In a robot vacuum's wheel carrier the drive comes down an upright shaft and has to turn a level axle. This part sits at the foot of the shaft and drives the axle's pinion. Heights are from the axle's centre line, which crosses the shaft's.

- Pinion: nylon, 12 teeth, module 0.5, 20°, profile shift +0.3, 7.25 mm across; it lies 4.6 to 7.8 mm to one side of the shaft.
- The pinion must turn twice as fast as this part.
- Shaft: 2 mm steel, plain, ends at +2.
- Axle: 2 mm, passes straight below the shaft's end.
- Carrier: roof at +6.6; the space inside is about 16.2 mm square.
- Torque up to 22 mN m, at which the carrier swings and relieves it.
- 200,000 a year, greased, some dust.

Twice the pinion's 12 teeth makes 24, cut on a face because the axes cross at right angles. Acetal runs well on the nylon pinion, and a moulded crown wheel draws straight out of the core.

The tooth form limits the face. The teeth start at a radius of 6 mm, where the tips are about 0.43 mm wide, and at 7.1 mm the tips are down to about 0.2 mm. Going further out would only add points, so the band is 1.1 mm wide. At its middle the torque gives 22 / 6.55 = 3.4 N on the teeth. These are the most heavily loaded teeth for their width, so I want them tested at a wall.

A disc 1.4 mm thick and 14.5 mm across backs the teeth and leaves nearly 0.9 mm to the carrier's walls. The 5 mm hub runs from the shaft's end to 0.25 mm under the roof. That gives the press bore 4.35 mm of length and keeps the hub 1 mm above the axle. The shaft is plain, so friction alone carries the torque. The 0.06 mm press starts at about 47 MPa. With a quarter of that left after creep and a friction of 0.15, the 3.75 mm between the lead-ins holds 0.15 × 11.7 × π × 2 × 3.75 × 1 = 41 mN m, against 22. Grease in the bore would take much of that margin, so the wheel is pressed on dry.

The model, in FreeCAD:

```python
"""Crown wheel, teeth down. z = 0 is the floor; the axle's centre line, from which the brief measures, is at z = 10."""

import FreeCAD as App
import Part
from FreeCAD import Vector
from math import acos, cos, pi, radians, tan

PRESS_BORE = 1.94
MODULE, PRESSURE, SHIFT, BACKLASH = 0.5, radians(20), 0.3, 0.05
CROWN = 24
AXLE_PINION = 12
CROWN_R, CROWN_BAND = MODULE * CROWN / 2, 1.1
TYRE_D = 20
AXLE_Z = TYRE_D / 2
MAIN_SHAFT_Z = 12
CARRIER_Z = 16.6


def profile(*points):
    """A closed outline through (radius, height) points."""
    corners = [Vector(r, 0, z) for r, z in points]
    return Part.Face(Part.makePolygon(corners + corners[:1]))


def turned(*points):
    return profile(*points).revolve(Vector(0, 0, 0), Vector(0, 0, 1), 360)


def disc(d, z0, z1):
    return Part.makeCylinder(d / 2, z1 - z0, Vector(0, 0, z0))


def half_tooth(count, shift, r):
    """Half the angle of an involute tooth at radius r."""
    slope = acos(min(MODULE * count / 2 * cos(PRESSURE) / r, 1))
    return (pi / 2 + 2 * shift * tan(PRESSURE) - BACKLASH / MODULE) / count + tan(PRESSURE) - PRESSURE - tan(slope) + slope


def tip_r(count, shift):
    """Tip radius of a spur gear, here the pinion."""
    return MODULE * (count / 2 + shift + (0.95 if shift > 0 else 1))


def crown_teeth(pinion, axis_z, way):
    """Face teeth for a pinion whose axis is at axis_z; they point up (way 1) or down, and a gap lies on +x. Gives the teeth and the height of their root."""
    tip, root = MODULE * (pinion / 2 + SHIFT - 0.85), tip_r(pinion, SHIFT) + 0.15
    sections = []
    for r in (CROWN_R, CROWN_R + CROWN_BAND):
        rolling = r * pinion / CROWN
        slope = tan(acos(MODULE * pinion / 2 * cos(PRESSURE) / rolling))
        half = lambda depth: pi * r / CROWN - rolling * half_tooth(pinion, SHIFT, rolling) - BACKLASH + (depth - rolling) * slope
        corners = [Vector(r, side * min(half(depth), pi * r / CROWN - 0.1), axis_z - way * depth) for side, depth in ((1, root), (1, tip), (-1, tip), (-1, root))]
        sections.append(Part.makePolygon(corners + corners[:1]))
    tooth = Part.makeLoft(sections, True, True)
    teeth = [tooth.rotated(Vector(0, 0, 0), Vector(0, 0, 1), (180 + 360 * i) / CROWN) for i in range(CROWN)]
    return teeth, axis_z - way * root


def bore(d, z0, z1):
    """A shaft hole with a lead-in at both ends."""
    return turned((0, z0), (d / 2 + 0.2, z0), (d / 2, z0 + 0.3), (d / 2, z1 - 0.3), (d / 2 + 0.2, z1), (0, z1))


teeth, root_z = crown_teeth(AXLE_PINION, AXLE_Z, -1)
gear = disc(2 * (CROWN_R + CROWN_BAND) + 0.3, root_z, root_z + 1.4)
gear = gear.multiFuse(teeth + [disc(5, MAIN_SHAFT_Z, CARRIER_Z - 0.25)]).removeSplitter()
gear = gear.cut(bore(PRESS_BORE, MAIN_SHAFT_Z, CARRIER_Z - 0.25))

result = gear.removeSplitter()
Part.show(result)
```
